Four of these sliding blades divide the chamber of a reversible air motor, 12,000 a year in all, running on oiled air at up to 7 bar, 3,000 rpm and 80 °C. Measured from the shaft axis, each slides in a radial slot 5.1 mm wide from 12 mm to the rotor's rim at 32.95 mm, and follows a 73 mm iron bore whose axis is 3.5 mm off, between end walls 24.1 mm apart. A spring-loaded 4.5 mm pin with a rounded nose pushes its foot 3.2 mm to one side of mid-length; the blade must slide in endwise over that pin, and supply air must reach its foot whichever way the motor turns.

At its nearest the bore is 33 mm from the axis, which leaves 21 mm above the slot's root. A height of 20.5 mm uses nearly all of it, and keeps 13.4 mm in the slot when 7 mm stands out.

Phenolic laminate slides well on oiled iron and is light, so it presses little on the bore at speed. Air bends the blade with 0.7 × 7.05 × 24 = 118 N; at the slot's lip that is about 4 MPa in 5 mm of thickness. Blades are routed from sheet already ground to thickness, 23.95 mm long for 0.15 mm of end play.

The tip has a 3 mm radius, since the bore meets it up to 6° off square. Ramps 7 mm long and 3.5 mm high at both ends of the foot press the pin down during assembly. A channel in each flank, 3 mm wide and 0.7 mm deep, leads air to the foot and stops 10 mm up, over 3 mm inside the lip.

The model, in CadQuery:

```python
"""Vane. The foot lies on x = 0."""

import math

import cadquery as cq

BODY_L = 24
VANE_T, VANE_H, VANE_L, TIP_R = 5, 20.5, BODY_L - 0.05, 3
RAMP_L, RAMP_H = 7, 3.5  # both ends of the foot press the push pin down as the vane slides in
CHANNEL_W, CHANNEL_DEPTH, CHANNEL_H = 3, 0.7, 10

end = VANE_L / 2
tip_start = VANE_H - TIP_R + math.sqrt(TIP_R**2 - (VANE_T / 2) ** 2)

vane = (
    cq.Workplane("XY")
    .moveTo(0, -VANE_T / 2)
    .lineTo(tip_start, -VANE_T / 2)
    .threePointArc((VANE_H, 0), (tip_start, VANE_T / 2))
    .lineTo(0, VANE_T / 2)
    .close()
    .extrude(end, both=True)
)

for side in (1, -1):
    ramp = (
        cq.Workplane("XZ")
        .polyline([(0, side * (end - RAMP_L)), (RAMP_H, side * end), (0, side * end)])
        .close()
        .extrude(VANE_T, both=True)
    )
    channel = (
        cq.Workplane("XZ", origin=(0, side * VANE_T / 2, 0))
        .slot2D(2 * CHANNEL_H, CHANNEL_W)
        .extrude(side * CHANNEL_DEPTH)
    )
    vane = vane.cut(ramp).cut(channel)

result = vane
```
